In a planetary reducer this fixed gear is also the middle section of the casing. Take its lower face as zero; the casing parts lie 42 mm apart.

Three planets (module 1, 27 teeth, 20°) run round inside, their axes 22.5 mm from the centre and their teeth at heights 8.1 to 22.9 mm. The housing below enters with a spigot of 83.98 mm, 6 mm long. The motor adapter above enters with one of the same diameter, 17 mm long. Four M6 screws on a 100 mm circle tie all three together. Each joint has one 6 mm pin on that circle, 6 mm proud, at 45° below and 225° above.

Each planet loads a tooth with up to 800 N. The lower joint passes 108 N m. The gear drops over the planets from above. The flange below is 115 mm square. Grease must stay in; both end faces get a liquid gasket at assembly. 300 a year.

The planets' orbit fixes the teeth: 2 × 22.5 + 27 = 72 at module 1. They are 17 mm wide, from 7 to 24 mm, so they cover the planets and stay 1 mm clear of both spigots.

Quenching a finished ring this thin would pull it out of round. So I turn it from 42CrMo4 that is already tempered, broach the teeth, and grind only the two 84 mm spigot bores, which centre the casing. It is then blackened.

The outside is 114 mm, which leaves 3.7 mm outside the screw holes, 2.9 mm at the shallow groove round it, and 4.7 mm inside them. If friction failed, the lower pin would carry 108 / 0.05 = 2.2 kN, or 76 MPa in shear.

The teeth are cut short, to 0.8 module, so their tips stay out of the planets' root fillets. Their lower ends are chamfered 0.8 mm, where the planets enter.

CAD program (CadQuery, mm):

```python
"""Ring gear."""

import math
import cadquery as cq

CLEARANCE = {5: 5.5, 6: 6.6, 8: 9.0}
EDGE = 0.5  # edge break and lead-in
MOUTH = 0.3  # chamfer at a hole's mouth
REAM_STOCK, REAM_RUNOUT = 0.2, 1.5
DOWEL_D, DOWEL_L, DOWEL_IN = 6, 16, 10  # the longer end is pressed in
DOWEL_HOLE = DOWEL_L - DOWEL_IN + 1
PIN_PLAY = 0.02  # where a pin slips in
DOWEL_SLIP = DOWEL_D + PIN_PLAY
PRESSURE_ANGLE = 20
SPIGOT_D = 84
TIE_PCD = 100
RING_DOWEL_ANGLE = 45
GEAR_M = 1
RING_TEETH = 72
BACKLASH = 0.015
RING_D, RING_H = 114, 42
RING_GROOVE_Z, RING_GROOVE_W, RING_GROOVE = 13, 3, 0.8
RING_TEETH_Z, RING_TEETH_W, TOOTH_LEAD = 7, 17, 1  # the tooth ends that slide into mesh are chamfered
RING_ADDENDUM = 0.8  # in modules: the short tips keep out of the planets' root fillets


def polar(radius, angle):
    return radius * math.cos(math.radians(angle)), radius * math.sin(math.radians(angle))


def circle_of(pcd, count, first=0):
    return [polar(pcd / 2, first + k * 360 / count) for k in range(count)]


TIE_SCREWS = circle_of(TIE_PCD, 4)
LOW_DOWEL, HIGH_DOWEL = circle_of(TIE_PCD, 2, RING_DOWEL_ANGLE)


def at(origin, normal):
    """A place whose z points along normal: a hole there goes in against it."""
    return cq.Workplane(cq.Plane(origin=origin, xDir=(1, 0, 0), normal=normal))


def chamfered_hole(body, place, points, d, depth=None):
    return body.copyWorkplane(place).pushPoints(points).cskHole(d, d + 2 * MOUTH, 90, depth)


def reamed_hole(body, place, d, depth):
    body = chamfered_hole(body, place, [(0, 0)], d, depth)
    return body.copyWorkplane(place).pushPoints([(0, 0)]).hole(round(d - REAM_STOCK, 1), depth + REAM_RUNOUT)


def broken(corners):
    """An outline of (r, z) corners; a third number chamfers that corner."""
    points = []
    for k, (r, z, *size) in enumerate(corners):
        if not size:
            points.append((r, z))
            continue
        for r2, z2, *_ in (corners[k - 1], corners[(k + 1) % len(corners)]):
            share = size[0] / math.hypot(r2 - r, z2 - z)
            points.append((r + (r2 - r) * share, z + (z2 - z) * share))
    return points


def groove(d, root, z, width):
    """The corners of a groove in a diameter d, met from z toward z + width."""
    return [(d / 2, z), (root / 2, z), (root / 2, z + width), (d / 2, z + width)]


def flank(module, teeth, radii, backlash):
    """Radius and half tooth angle along an involute flank."""
    pitch_r = module * teeth / 2
    pressure = math.radians(PRESSURE_ANGLE)
    base_r = pitch_r * math.cos(pressure)
    half = math.pi / (2 * teeth) - backlash / (2 * pitch_r) + math.tan(pressure) - pressure
    rolls = [math.acos(min(base_r / r, 1)) for r in radii]
    return [(r, math.degrees(half - math.tan(roll) + roll)) for r, roll in zip(radii, rolls)]


def ring_teeth():
    """The inside of the ring gear, with involute flanks; one gap lies along x."""
    pitch_r, step = GEAR_M * RING_TEETH / 2, 360 / RING_TEETH
    side = flank(GEAR_M, RING_TEETH, [pitch_r + GEAR_M * k for k in (-RING_ADDENDUM, -0.25, 0.5, 1.25)], -BACKLASH)
    outline = cq.Workplane("XY").moveTo(*polar(side[0][0], -side[0][1]))
    for k in range(RING_TEETH):
        rise = [polar(r, k * step - a) for r, a in side]
        fall = [polar(r, k * step + a) for r, a in reversed(side)]
        outline = (
            outline.spline(rise[1:], includeCurrent=True)
            .lineTo(*fall[0])
            .spline(fall[1:], includeCurrent=True)
        )
        if k < RING_TEETH - 1:
            outline = outline.lineTo(*polar(side[0][0], (k + 1) * step - side[0][1]))
    return outline.close()


RING_BLANK_D = GEAR_M * (RING_TEETH - 2 * RING_ADDENDUM) - 0.4
RING_SECTION = [(SPIGOT_D / 2, 0, EDGE), (RING_D / 2, 0, EDGE), *groove(RING_D, RING_D - 2 * RING_GROOVE, RING_GROOVE_Z - RING_GROOVE_W / 2, RING_GROOVE_W),
                (RING_D / 2, RING_H, EDGE), (SPIGOT_D / 2, RING_H, EDGE), (SPIGOT_D / 2, RING_TEETH_Z + RING_TEETH_W),
                (RING_BLANK_D / 2, RING_TEETH_Z + RING_TEETH_W), (RING_BLANK_D / 2, RING_TEETH_Z, TOOTH_LEAD), (SPIGOT_D / 2, RING_TEETH_Z)]

ring = cq.Workplane("XZ").polyline(broken(RING_SECTION)).close().revolve(360, (0, 0, 0), (0, 1, 0))
ring = ring.cut(ring_teeth().extrude(RING_H))
ring = chamfered_hole(ring, at((0, 0, RING_H), (0, 0, 1)), TIE_SCREWS, CLEARANCE[6])
ring = reamed_hole(ring, at((*LOW_DOWEL, 0), (0, 0, -1)), DOWEL_SLIP, DOWEL_HOLE)
ring = reamed_hole(ring, at((*HIGH_DOWEL, RING_H), (0, 0, 1)), DOWEL_SLIP, DOWEL_HOLE)

result = ring
```
